Two level plates tie together the posts inside a robot truck's covers, one low and one high. Both have the same job and, but for the covers' front corners, the same surroundings.

1. x runs back from the truck's front; y is measured from its centre plane.
2. Hold four 30 mm square posts that pass through, centred at x = 93 and 269 mm, y = ±376 mm.
3. Two more 30 mm posts end on the plate, centred at x = 29 mm, y = ±265 mm. Each may load it with 230 N.
4. The covers' inner faces are at x = 14 mm and y = ±391 mm, with 39 mm corner radii. At the high plate, a recess for an emergency stop button cuts off each front corner at 45°, by 33 mm along both faces. A bulkhead stands at x = 284 mm.
5. Pass a cable bundle of 120 × 45 mm on each side, around x = 180 mm, y = ±325 mm, without chafing.
6. Keep the middle free behind x = 60 mm, for |y| below 270 mm.
7. 400 a year.

All the posts and cables cross one level, so a single U-shaped plate can locate them and leave the middle open. I laser-cut it from 5 mm S235. The notches then set the posts' positions for welding without a separate gauge. Square tube may be 0.5 mm oversize, and such a post doesn't go into a 30 mm notch. The two notches at x = 93 mm are therefore 31 mm wide, from x = 78 to 109 mm; each post is pushed against the front edge for welding.

The front strip is 30 mm wide, matching the posts that end on it. Each post's centre is 20 mm from the side arm: 230 × 20/(30 × 5²/6) = 37 MPa.

The arms are 100 mm wide, from y = 285 to 385 mm. Each has a 130 × 50 mm cable slot with 12 mm corner radii, which leaves room for a rubber edge trim round the bundle. The inner corners of the U also have 12 mm radii, to avoid a sharp notch where strip and arm meet. Outside, the front corners are cut back by 35 mm to clear the rounded cover and, on the high plate, the stop buttons' recesses, by over 5 mm.

The model, in FreeCAD:

```python
"""Frame rib."""

import FreeCAD as App
import Part
from FreeCAD import Vector

SIDES = (-1, 1)
bulkhead_x = 284
frame_y = 391
tube = 30
side_post_x = 93
rear_post_x = bulkhead_x - tube / 2
post_y = frame_y - tube / 2
post_play = 1  # behind each post, as square tube may be 0.5 oversize
frame_t = 5
frame_arm_y = 285
frame_corner = (350, 385)
riser_x, riser_y, riser_size, riser_r = 180, 325, (130, 50), 12
skin_t = 3
door_x = 11


def rectangle(u0, u1, v0, v1, r=0):
    """A rectangular plate between its edges, with its corners rounded by r."""
    plate = Part.makeBox(u1 - u0, v1 - v0, frame_t, Vector(u0, v0, 0))
    if r:
        plate = plate.makeFillet(r, [e for e in plate.Edges if e.BoundBox.ZLength > frame_t / 2])
    return plate


def outline(points):
    """A polygonal plate; a third number at a point rounds that corner."""
    corners = [Vector(p[0], p[1], 0) for p in points]
    plate = Part.Face(Part.makePolygon(corners + corners[:1])).extrude(Vector(0, 0, frame_t))
    for u, v, r in (p for p in points if len(p) > 2):
        middle = Vector(u, v, frame_t / 2)
        plate = plate.makeFillet(r, [e for e in plate.Edges if e.CenterOfMass.distanceToPoint(middle) < 0.001])
    return plate


frame_front = door_x + skin_t


def frame_plan():
    """The tower's floor plan, notched for the posts, with a slot for the cables on each side."""
    front_y, side_y = frame_corner
    side = [(frame_front, front_y, 10), (frame_front + side_y - front_y, side_y, 10), (bulkhead_x, side_y)]
    plan = outline([*side, *[(p[0], -p[1], *p[2:]) for p in reversed(side)]])
    cuts = []
    for s in SIDES:
        for x in (side_post_x, rear_post_x):
            cuts.append(rectangle(x - tube / 2, x + tube / 2 + post_play,
                                  s * post_y - tube / 2, s * post_y + tube / 2))
        length, width = riser_size
        cuts.append(rectangle(riser_x - length / 2, riser_x + length / 2,
                              s * riser_y - width / 2, s * riser_y + width / 2, riser_r))
    return plan.cut(cuts)


def make_frame_rib():
    return frame_plan().cut(rectangle(frame_front + tube, 2 * bulkhead_x, -frame_arm_y, frame_arm_y, 12))


result = make_frame_rib()
Part.show(result)
```
